A hand-driven 50 mL burette needs the barrel of its pump: a piston with a soft lip, 26.08 mm across when free, enters from above, seals in a 26 mm bore and sweeps 51 mL over 96 mm. Measured up from the valve block's flat floor, the barrel stands in a 30.2 mm recess, 11.6 mm deep, and seals on its outside against a 2 mm O-ring in a groove 33.2 mm across, 0.5 to 3.15 mm up; the lip works from 4 to 101 mm, and a 6 mm silicone ring under a fixed roof at 116 mm is to be squeezed by 1 to 1.5 mm to hold the barrel down. It meets acids, alkali, bleach, iodine and ethanol at 0.5 bar, or 0.85 MPa if the tip clogs and the drive is forced, and steam at 121 °C; 2,000 are needed a year.

Reagents, steam and a sliding lip all meet this barrel, so I make it from borosilicate tube, annealed, ground and honed inside. Sodium hydroxide etches it slowly and must be rinsed out. Honing matters for accuracy too: 0.01 mm more bore is 0.08% more volume.

The wall is 2 mm. In the worst case the hoop stress, highest at the bore, is 0.85 x (15² + 13²) / (15² - 13²) = 6.0 MPa, below the 7 MPa or so usually allowed for annealed borosilicate. The resulting 30 mm outside has 0.1 mm of room on each side in the recess and leaves 1.6 mm for the 2 mm O-ring, a squeeze of 20%.

The length is 116 - 6 + 1.3 = 111.3 mm, so the silicone ring is squeezed by 1.3 mm. The last 2 mm of the bore open to 26.8 mm, which leads the piston's lip in and lies above its stroke. A small bevel outside the foot lets the glass enter its O-ring without cutting it.

The part in build123d (millimetres):

```python
"""Cylinder."""

from build123d import *

BORE_R, GLASS_R, STROKE = 13, 15, 96
PISTON_H = 20
CUSHION_T = 6
CUSHION_SQUEEZE = 1.3
GLASS_L = STROKE + PISTON_H - CUSHION_T + CUSHION_SQUEEZE


def section(points):
    """A half section through z from (r, z) points; a third number rounds that corner."""
    with BuildSketch() as sketch:
        Polygon(*[p[:2] for p in points], align=None)
        for r, z, radius in [p for p in points if len(p) == 3]:
            fillet(sketch.vertices().sort_by_distance((r, z, 0))[0], radius)
    return Plane.XZ * sketch.face()


GLASS_IN = [(BORE_R, 0), (BORE_R, GLASS_L - 2), (BORE_R + 0.4, GLASS_L)]  # the bevels lead lip and O-ring in
GLASS_OUT = [(GLASS_R - 0.4, 0), (GLASS_R, 1.2), (GLASS_R, GLASS_L)]

with BuildPart() as glass:
    revolve(section([*GLASS_IN, *reversed(GLASS_OUT)]), Axis.Z)

result = glass.part
```
